At each end of a beach robot's track, a wheel turns the rubber belt up from the ground. The belt bends through up to 151 degrees and pulls with up to 895 N, so about 1.7 kN presses on the wheel. All positions are from the hull side, outward: axle collar of 36 mm diameter ending at 14, axle shield of 33 mm diameter ending at 17, shaft seal 22 x 35 x 7 at 18, bearings 17 x 35 x 10 with O-rings in their outer rings, starting at 26 and 57, and a closing cap with a 35 mm spigot and a head 40 across and 12 high, which may reach 89. The axis lies 70 mm above the belt's inner face. The belt runs from 5 to 225. Horns 22 mm high on the belt pass at 5 to 23, and its drive lugs start at 91. Sand and salt water get everywhere. The yearly need is 160.

With the axis 70 mm above the belt, the wheel is 140 mm across. Its tread runs from 25 to 89, which keeps 2 mm from the horns and 2 mm from the lugs. A 46 mm neck on the hull side lets the horns pass.

The bearing centres are at 31 and 62. With the load at the middle of the tread, at 57, the outer bearing takes 26/31 of 1.7 kN, about 1.4 kN. But the belt reaches far past the tread and is pulled by its lugs, so the load leans to the tread's outer edge. All of it at 89 puts 58/31 of 1.7 kN, about 3.2 kN, on the outer bearing. That is just within the static rating of a 6003, 3.25 kN, with nothing to spare. Both bearings are pressed into seats 0.08 mm under size and stand against a 30 mm shoulder bore. On 35 mm, acetal outgrows steel by about 0.0035 mm per kelvin, so some 23 K of warming frees the press; the O-rings then keep the outer rings from creeping.

I turn it from acetal, which needs no coating in salt water. The body stays solid between hub and tread, because the belt loads it hardest here. A 44 mm recess takes the cap's head flush. Fourteen scallops, 9 mm deep, are milled right across the tread; they leave sand a way out at both faces.

CAD program (build123d, mm):

```python
"""Idler."""

import math
from build123d import *

EDGE = 0.5  # lead-in chamfers
IDLER_D, IDLER_TEETH, SCALLOP_R, SCALLOP_DEEP = 140, 14, 15, 9
B6003 = (17, 35, 10, 22.8)
WHEEL_FROM, WHEEL_TO, WHEEL_BEARINGS, WHEEL_BORE = 15, 89, (26, 57), 30
WHEEL_NECK, WHEEL_TREAD = 46, 25  # the horns run beside the neck, 2 clear of the tread
HUB_CAP_D = 40
HUB_CAP_H = 12


def polar(length, angle, start=(0, 0)):
    return start[0] + length * math.cos(math.radians(angle)), start[1] + length * math.sin(math.radians(angle))


def heading(a, b):
    return math.degrees(math.atan2(b[1] - a[1], b[0] - a[0]))


def half_section(*corners):
    """The half section of a turned piece from corners (diameter, z) or (diameter, z, chamfer)."""
    points, plain = [], [(c[0] / 2, c[1]) for c in corners]
    for k, corner in enumerate(corners):
        near = (plain[k - 1], plain[(k + 1) % len(plain)])
        points += [polar(corner[2], heading(plain[k], n), plain[k]) for n in near] if len(corner) > 2 else [plain[k]]
    with BuildSketch(Plane.XZ) as section:
        Polygon(*points, align=None)
    return section.sketch


SCALLOP_AT, IDLER_TURN = IDLER_D / 2 - SCALLOP_DEEP + SCALLOP_R, 180 / IDLER_TEETH - 90


def wheel_bore(face):
    """The corners of a wheel's bore, from that face inward and round its neck: two seats for 6003 bearings; the inner one takes the seal too."""
    seat = B6003[1] - 0.08
    return ((seat, face, EDGE), (seat, WHEEL_BEARINGS[1]), (WHEEL_BORE, WHEEL_BEARINGS[1]), (WHEEL_BORE, WHEEL_BEARINGS[0] + B6003[2]), (seat, WHEEL_BEARINGS[0] + B6003[2]), (seat, WHEEL_FROM, EDGE),
            (WHEEL_NECK, WHEEL_FROM, EDGE), (WHEEL_NECK, WHEEL_TREAD))


floor, recess = WHEEL_TO - HUB_CAP_H, HUB_CAP_D + 4
with BuildPart() as idler:
    revolve(half_section((IDLER_D, WHEEL_TREAD, 2), (IDLER_D, WHEEL_TO), (recess, WHEEL_TO), (recess, floor), *wheel_bore(floor)), Axis.Z)
    with PolarLocations(SCALLOP_AT, IDLER_TEETH, IDLER_TURN):
        Hole(SCALLOP_R)

result = idler.part
```
